- The sleeve a user grips to open and close a keyless drill chuck. It turns the nut that drives the jaws.
- Datum: the face of the rear cover, z = 0, on the chuck axis.
- Rear cover: 41 mm outside, with a 37.8 mm spigot up to z = 2.7, on which the sleeve turns.
- Nut: 36 mm diameter with a knurled rim, z = 25.5 to 31.7. It must turn with the sleeve.
- Nose: 31.9 mm spigot from z = 31.9, and a 33.6 mm flange at z = 37.7. The sleeve turns on it.
- Fully open, the jaws' tails reach 18.8 mm radius near the rear.
- Hand torque up to 20 N m, with dusty or sweaty hands; knocks against masonry.
- It should look like one body with cover and nose.
- 300,000 a year.

Grip matters most here, and raised diamonds hold better than grooves. Die-cast zinc brings them out of the mould with the sleeve: twelve bands of diamonds, 0.25 mm high, on a 40.5 mm body, which makes 41 mm, level with the cover. A drawn steel sleeve would need a separate step for the pattern. Black paint covers the zinc.

The rear bore is 38 mm. It clears the open jaws by 0.2 mm and runs on the cover's spigot; the wall there is 1.25 mm. In front, the bore narrows to 32 mm and runs on the nose, while the outside curves in to 35 mm to meet the flange.

The nut's seat is turned after casting, 35.94 mm, so 0.06 mm tight. This stretches the zinc to about 0.06/36 × 85,000 = 140 MPa and presses with some 16 MPa, which holds about 20 N m at a friction of 0.1. As zinc relaxes in time, the nut's knurl has to supply the margin.

The model, in CadQuery:

```python
"""Chuck sleeve. Here z = 0 is its rear end, 0.2 mm in front of the rear cover's face."""

from math import pi
import cadquery as cq

CHUCK_D = 41
NUT_X = 168.8
NUT_L = 6.2
NUT_D = 36
SHELL_X = 143.5
SHELL_BORE = 38
NOSE_BORE = 32
SHELL_END, SHELL_SEAT, KNURL_X, KNURL_BANDS, DIAMOND = 180.5, NUT_D - 0.06, 147, 12, (2.2, 4, 0.25)  # width, length, height


def at(x):
    return x - SHELL_X


stock = 0

out, seat = CHUCK_D / 2 - DIAMOND[2], SHELL_SEAT / 2 - stock
wide, long, high = DIAMOND


def diamond(size, r):
    corners = [(1, 0), (0, 1), (-1, 0), (0, -1)]
    return cq.Wire.makePolygon(
        [cq.Vector(r, y * size * wide / 2, z * size * long / 2) for y, z in corners], close=True
    )


pad = cq.Solid.makeLoft([diamond(0.97, out - 0.05), diamond(0.62, out + high)], True)
band = [
    (row * wide / 2 / out * 180 / pi, at(KNURL_X) + long * k / 2)
    for row in range(-3, 4)
    for k in range(2 - row % 2, 12, 2)
]
knurl = cq.Workplane("XY").newObject(
    [
        pad.moved(cq.Location(cq.Vector(0, 0, z), cq.Vector(0, 0, 1), a + turn))
        for a in range(0, 360, 360 // KNURL_BANDS)
        for turn, z in band
    ]
)

edge = [
    (17.5, at(SHELL_END)),
    (NOSE_BORE / 2 + 0.1, at(SHELL_END)),
    (NOSE_BORE / 2, at(NUT_X + NUT_L)),
    (seat - stock / 3, at(NUT_X + NUT_L)),
    (seat, at(NUT_X)),
    (SHELL_BORE / 2 - 0.25, at(NUT_X) - 1.3),
    (SHELL_BORE / 2, 0),
    (out, 0),
    (out, at(KNURL_X) + 6 * long + 0.5),
]

result = (
    cq.Workplane("XZ")
    .polyline(edge)
    .radiusArc(edge[0], -17)
    .close()
    .revolve(360, (0, 0, 0), (0, 1, 0))
    .union(knurl)
)
```
